- Gives a small indoor robot its grip on table tops and smooth floors.
- Sits on a rigid rim of 65.4 mm diameter, between lugs 14.8 mm apart that stand 1.5 mm above the rim.
- Rolling radius when fitted: 35 mm at the middle of the tread.
- Load: 1.6 N on each wheel; drive up to 0.076 N m, or 2.2 N at the tread. It must not creep round the rim.
- The robot turns on the spot, about the middle between its two wheels, so the tread twists on the floor and scrubs.
- A child fits it by hand, without glue or tools.
- Bright orange; 300,000 a year.

Grip and fitting by hand both ask for a rubbery material, and TPE can be injection moulded in colour without curing.

The bore is moulded at 64.0 mm for a rim of 65.4. That 2% stretch presses the tyre on all round and holds it against creep, yet a child can still pull it over the lugs. At 14.6 mm wide it has 0.2 mm to spare between them.

The tread is crowned by 0.7 mm. The robot then runs on the middle of the tyre, which scrubs less in a turn than a flat band. The crown also gives the mould its parting line: the tread falls away to both sides of it and releases without further draft.

The tread is drawn at its fitted radius of 35 mm. Stretching pushes it outward, so the cavity has to be cut about 0.7 mm smaller in radius.

The part in CadQuery (millimetres):

```python
"""Tyre."""

import cadquery as cq

WHEEL_R = 35
RIM_R = 32.7
TYRE_W, TYRE_STRETCH = 14.6, 0.7  # the bore is 2% under the rim

tyre = (
    cq.Workplane("XZ")
    .moveTo(WHEEL_R - 0.7, 0)
    .lineTo(RIM_R - TYRE_STRETCH, 0)
    .lineTo(RIM_R - TYRE_STRETCH, TYRE_W)
    .lineTo(WHEEL_R - 0.7, TYRE_W)  # the bore as moulded, the tread as fitted
    .threePointArc((WHEEL_R, TYRE_W / 2), (WHEEL_R - 0.7, 0))
    .close()
    .revolve(360, (0, 0, 0), (0, 1, 0))
)

result = tyre
```
